Two lift chains of a forklift end on this shelf, which stands out forward from a vertical cross plate, 140 mm high, on the mast's inner frame. Measured forward from that plate's face and sideways from the centreline, the M16 chain anchors stand at 20 mm and 78 mm to each side, and each pulls straight up with 8.2 kN. A vertical ram barrel of 75 mm diameter passes at 75 mm on the centreline and should be steadied there. Carriage parts slide past: side plates from 197 mm outward, lugs from 57 mm outward at 109 mm and beyond, and a cross member at 145 mm. Build 300 a year.

The carriage's lugs dictate the outline. Where they pass, the shelf may only be a narrow nose round the ram; near the cross plate it can spread out to carry the chains.

So the nose is 108 mm wide and reaches 129 mm forward, which clears the lugs by 3 mm a side and the carriage's cross member by 16. Toward the cross plate the outline widens to 360 mm, all of it weld length, 17 mm inside the side plates.

It is laser-cut from 20 mm S355. Both chains bend it at the weld with 16.4 kN x 20 mm = 328 N m over 24,000 mm³, or 14 MPa. Even if each chain used only 80 mm of the width, it would be 31 MPa.

The anchors go through 17.5 mm holes, with 21 mm of steel in front of each. The ram's hole is 77 mm, so the barrel has 1 mm of room all round and can't sway further. The shelf is powder coated with the inner frame.

The part in build123d (millimetres):

```python
"""Anchor shelf. The cross plate's face lies at X = 230, and forward is -X; Z runs up from the floor, with the mast down, and the cross plate spans Z = 800 to 940."""

from collections import namedtuple
from build123d import *

Z = Vector(0, 0, 1)
SIDES = (-1, 1)
CLEAR = {3: 3.4, 4: 4.5, 5: 5.5, 6: 6.6, 8: 9, 10: 11, 12: 13.5, 16: 17.5, 20: 20.5, 22: 22.5}
MAST_X = (110, 230)
MAST_BACK = MAST_X[1]
ANCHOR_SHELF_Z = 900
ANCHOR_T = 20
FREE_STROKE = 1550
LIFTED = 260
Ram = namedtuple("Ram", "rod barrel wall thread neck stroke length plunger")
FREE_RAM = Ram(50, 75, 5, 76, 85, FREE_STROKE / 2, 846, False)
FREE_X = 155
CHAIN_Y = 78
CHAIN_R = 55
CHAIN_LUG_Z = 175


def outline(corners, plane=Plane.XY):
    """A sketch with straight sides, rounded at the corners that have a radius."""
    with BuildSketch(plane) as sketch:
        Polygon(*[c[:2] for c in corners], align=None)
        for u, v, radius in (c for c in corners if len(c) > 2):
            fillet(sketch.vertices().sort_by_distance((u, v, 0))[0], radius)
    return sketch.sketch


def both_sides(corners, across=1):
    """Half an outline, completed by its mirror image."""
    return corners + [tuple(-v if k == across else v for k, v in enumerate(c)) for c in reversed(corners)]


def at(point, way=Z, x_dir=None):
    """The place at a point whose Z points that way."""
    return Plane(point, x_dir=x_dir, z_dir=way).location


def bosses(d, points, way, length, mode=Mode.ADD):
    with Locations(*[at(p, way) for p in points]):
        Cylinder(d / 2, length, align=(Align.CENTER, Align.CENTER, Align.MIN), mode=mode)


def holes(d, points, way, depth):
    bosses(d, points, way, depth, Mode.SUBTRACT)


ANCHORS = [Pos(FREE_X + CHAIN_R, s * CHAIN_Y, ANCHOR_SHELF_Z) for s in SIDES] + [Pos(FREE_X - CHAIN_R, s * CHAIN_Y, CHAIN_LUG_Z + LIFTED) for s in SIDES]

with BuildPart() as shelf:
    half = [(FREE_X - 54, 54, 50), (FREE_X + 25, 54, 10), (FREE_X + 25, 110, 20), (MAST_BACK, 180)]
    extrude(outline(both_sides(half), Plane.XY.offset(ANCHOR_SHELF_Z)), ANCHOR_T, dir=Z)
    holes(FREE_RAM.barrel + 2, [(FREE_X, 0, ANCHOR_SHELF_Z)], Z, ANCHOR_T)
    holes(CLEAR[16], [anchor.position for anchor in ANCHORS[:2]], Z, ANCHOR_T)

result = shelf.part
```
